Wire needles and air nozzles on a soldering machine are aimed by hand on round rods. The piece wanted here joins two such rods.

- Both rods are 6 mm in diameter and cross at right angles, with their axes 8 mm apart.
- Each rod must slide and turn freely, and lock without disturbing the other.
- Locking is by a small hex key, from the ends of the line that joins the two axes.
- A jammed wire can push with 10 N, up to 70 mm from a rod's axis.
- It sits near a hot iron, among flux fumes.
- Six go into each machine, so 600 are needed a year.

Two independent locks mean two bores, each with its own screw. A slit clamp would need a slit and a cross screw for each rod; a screw that bears straight on the rod needs only one tapped hole. So the piece is a 24 mm length of 12 mm square aluminium bar, sawn, then drilled and tapped in a jig. At 600 a year that is little work for each.

The bores are 6.1 mm, which lets the rods slide, and 8 mm apart, which leaves 1.9 mm between them. An M4 thread enters from each end and has about 5 mm of length before it meets its bore.

The load is 10 × 0.07 = 0.7 N m. An M4 screw tightened to 1.5 N m presses with about 1,900 N, and friction on both sides of the rod then holds 2 × 0.15 × 1,900 × 0.003 = 1.7 N m. The screw marks the rod slightly, which is acceptable here.

CAD program (FreeCAD, mm):

```python
"""Cross clamp."""

import FreeCAD as App
import Part
from FreeCAD import Vector

TOP, RIGHT, LEFT, BACK = Vector(0, 0, 1), Vector(1, 0, 0), Vector(-1, 0, 0), Vector(0, 1, 0)
ROD_D = 6
ROD_GAP = 8


def hole(side, start, d, depth):
    return Part.makeCylinder(d / 2, depth, start, side * -1)


part = Part.makeBox(24, 12, 12, Vector(-12, -6, -6))
holes = [
    hole(TOP, Vector(-ROD_GAP / 2, 0, 6), ROD_D + 0.1, 12),
    hole(BACK, Vector(ROD_GAP / 2, 6, 0), ROD_D + 0.1, 12),
]
for side in (LEFT, RIGHT):
    holes.append(hole(side, side * 12, 4, 12 - ROD_GAP / 2))

for tool in holes:
    part = part.cut(tool)

result = part.removeSplitter()
Part.show(result)
```
